- Ties together the upper ends of a drone propeller's two blade pivots.
- Datum: the rotor axis, x through both pivots.
- The pivots are 8 mm shoulder screws at x = ±36. The hub below holds their lower ends.
- Each blade pulls outward with up to 2.33 kN, at 4,400 rpm.
- An 18 mm washer lies under this part at each pivot, and 16 mm disc springs press on it from above. It must be free to settle on the shoulders.
- The hub's own screws at (±11, ±12), with 5.5 mm heads, are to be reached from above with this part fitted.
- Any piece must fit any hub.
- Outdoors, in spray.
- 1,800 a year.

The two blades pull in opposite directions, so a flat strip in tension cancels them. Without it each pivot would bend as a cantilever from the hub.

The strip is 3 mm of 7075-T6, anodised because the bare alloy would pit in the spray. It is 16 mm wide between the pivots, which leaves 1.25 mm to the heads of the hub's screws. Two slots and a centre hole, all 7 mm wide, lighten it. Beside them 27 mm² remain. Even if the bar took the whole 2.33 kN, that is 86 MPa there, and 97 MPa where a screw bears on its hole. Round each pivot it widens to 20 mm, so that springs and washer lie fully on metal.

The outline is laser-cut. A laser's edge is too rough and loose for the pivots, so both 8 H7 holes are bored on the mill from one zero, 72 ± 0.012 mm apart. They are bored wider by as much as the anodising closes them, and are H7 after it.

A 0.03 mm zone for each hole, in bar and hub alike, would be too wide for any bar to fit any hub: the two spacings could differ by 0.06 mm. The tightest holes, 8.000 mm on f9 shoulders of 7.987 mm, take up only 0.026 mm in bar and hub together. So the hub's designer is asked for the same 72 ± 0.012 mm, before any are made: the spacings then differ by 0.024 mm at most, and the parts can be swapped freely. As long as the hub's holes keep their 0.03 mm zones, the spacings can differ by 0.042 mm, and some bars won't fit.

The model holds only nominal sizes, so the drawing must give the spacing's tolerance and the H7 limits after anodising.

CAD program (CadQuery, mm):

```python
"""Hub bar."""

import cadquery as cq

HUB_FILLET = 3.2
PIVOT_X = 36
BOSS_D = 20
PIVOT_D = 8
BAR_T = 3
BAR_W = 16
BAR_SLOT_X, BAR_SLOT_L, BAR_SLOT_W = 17, 17, 7

PIVOTS = [(PIVOT_X, 0), (-PIVOT_X, 0)]

bar = (
    cq.Workplane("XY")
    .rect(2 * PIVOT_X, BAR_W)
    .extrude(BAR_T)
    .pushPoints(PIVOTS)
    .circle(BOSS_D / 2)
    .extrude(BAR_T)
    .edges("|Z")
    .edges(">Y or <Y")
    .fillet(HUB_FILLET)
)

bar = (
    bar.faces(">Z")
    .workplane(origin=(0, 0, BAR_T))
    .hole(BAR_SLOT_W)
    .pushPoints([(BAR_SLOT_X, 0), (-BAR_SLOT_X, 0)])
    .slot2D(BAR_SLOT_L, BAR_SLOT_W)
    .cutThruAll()
    # Both are to be H7 after anodising, and 72 +/- 0.012 apart; the hub's holes need the same spacing
    .pushPoints(PIVOTS)
    .hole(PIVOT_D)
)

result = bar
```
